- Carries the chest pad of a standing support, and keeps it central while the side wings are set for different users.
- Datum: the centre of four M6 screws, 180 mm apart across and 96 mm in height. They also clamp the wings' feet, and have 12 mm washers.
- Behind the plate lie the two feet, 5 mm thick. The gap between them is 4 mm at the narrowest setting and 136 mm at the widest.
- A fixed steel plate lies behind the feet.
- The pad is foam, 164 mm wide and 160 mm high. Its edges are rounded by 14 mm, front and back, so the flat of its back is 136 mm wide and 132 mm high. Its centre lies 18 mm above the datum.
- Load: in a hard stop the user leans on the pad with up to 200 N.
- Yearly need: 30.

The pad can't sit on the feet, because they move apart, so a plate bridges them under the same four screws. It needs no fasteners of its own.

At the widest setting it spans 136 mm. The flat of the pad's back is just as wide, so all 200 N falls on that span and bends it with 200 × 0.136 / 8 = 3.4 N m. A 2 mm sheet of 5052-H32, 156 mm high, sees 33 N/mm² and gives less than 1 mm.

It is 198 mm wide, so the screws stand beside the pad: their washers end 2 mm from its edge, and the pad can stay glued on when the wings are reset. The outline is centred 18 mm above the screws, as the pad is, and ends 2 mm inside the pad's top and bottom edges. Laser-cut, tumbled to take off the burr, and anodised.

The part in CadQuery (millimetres):

```python
"""Chest plate. Lies over both feet under the same four screws, and keeps the chest pad in the middle at every width."""

import cadquery as cq

CLEAR = {2.5: 2.9, 3: 3.4, 4: 4.5, 5: 5.5, 6: 6.6, 8: 9}
BACK_Z = 1100
BACK_BOLTS = (180, 96)
CHEST_Z = 1118
CHEST_PLATE = (198, 156)
CHEST_T = 2

plate = (
    cq.Workplane("XY")
    .center(0, CHEST_Z - BACK_Z)
    .rect(*CHEST_PLATE)
    .extrude(CHEST_T)
    .edges("|Z")
    .fillet(8)
)
holes = (
    cq.Workplane("XY")
    .rarray(*BACK_BOLTS, 2, 2)
    .circle(CLEAR[6] / 2)
    .extrude(CHEST_T)
)

result = plate.cut(holes)
```
